A spinning spray head hangs under each rear arm of a drone, and this piece carries it. Datum: the arm's axis below the rotor; z square to the arm, x outward along it.

- The arm slopes down 6 degrees outward in flight, but the spray head must hang plumb.
- Top: it joins a plate 6.35 mm thick, whose upper face is at z = 1.
- Foot: at x = 12.4, z = −198.3. The head's round spigot, 25.8 mm across and 20 mm long, enters it and is held by M4 screws from both sides, 10 mm up.
- A 4.5 mm power lead must run down inside, out of the spray.
- A guard leaves 40 mm of width around it.
- The head weighs about 1 kg. A hard landing triples that, in any direction. Rotor blades pass 42 to 80 times a second.
- Chemical spray; 1,000 a year.

A tube does every job here: it holds the spigot, hides the lead and is stiff in all directions. It is 6061-T6, 30 mm outside with a 2 mm wall. The 26 mm bore leaves the spigot 0.2 mm of play.

One 6 degree bend, 80 mm below the datum, cancels the arm's slope. Its 120 mm radius is four diameters, gentle enough to keep the tube round. The foot follows 119 mm beyond the bend and has 4.5 mm cross holes for the head's screws. The top is left plain, for welding into the plate.

Strength is ample: 30 N about 0.27 m below the plate gives 7 MPa. Stiffness is the concern. With 1 kg at that distance the tube sways at roughly 65 Hz, inside the blades' range, so the assembly has to be shaken before release. Powder coat goes on after welding, with the lowest 20 mm of the bore plugged: 0.06 to 0.1 mm of coat on each wall would take 0.12 to 0.2 mm, most or all of the spigot's play.

The model, in CadQuery:

```python
"""Stalk."""

import math

import cadquery as cq

REAR_RISE = -6
CLEAR = {3: 3.4, 4: 4.5, 5: 5.5, 6: 6.6, 8: 9.0}  # ISO 273
STALK_WALL, STALK_KNEE, STALK_BEND, STALK_L, SPIGOT_L = 2, 80, 120, 119, 20
STALK_D = 30


def point_of(place, *point):
    return (place * cq.Location(cq.Vector(*point))).toTuple()[0]


STALK_FOOT = (
    cq.Location(cq.Vector(0, 0, -STALK_KNEE))
    * cq.Location(cq.Vector(0, 0, 0), cq.Vector(0, 1, 0), REAR_RISE)
    * cq.Location(cq.Vector(0, 0, -STALK_L))
)  # the bend brings it upright

setback = STALK_BEND * math.tan(math.radians(abs(REAR_RISE) / 2))  # from the knee to each end of the bend
bend_x, _, bend_z = point_of(STALK_FOOT, 0, 0, STALK_L - setback)
foot_x, _, foot_z = point_of(STALK_FOOT, 0, 0, 0)

path = (
    cq.Workplane("XZ")
    .moveTo(0, 0)
    .lineTo(0, -STALK_KNEE + setback)
    .tangentArcPoint((bend_x, bend_z), relative=False)
    .lineTo(foot_x, foot_z)
)

stalk = cq.Workplane("XY").circle(STALK_D / 2).circle(STALK_D / 2 - STALK_WALL).sweep(path)

screw_hole = (
    cq.Workplane("XZ", origin=point_of(STALK_FOOT, 0, 0, SPIGOT_L / 2))
    .circle(CLEAR[4] / 2)
    .extrude(STALK_D, both=True)
)

result = stalk.cut(screw_hole)
```
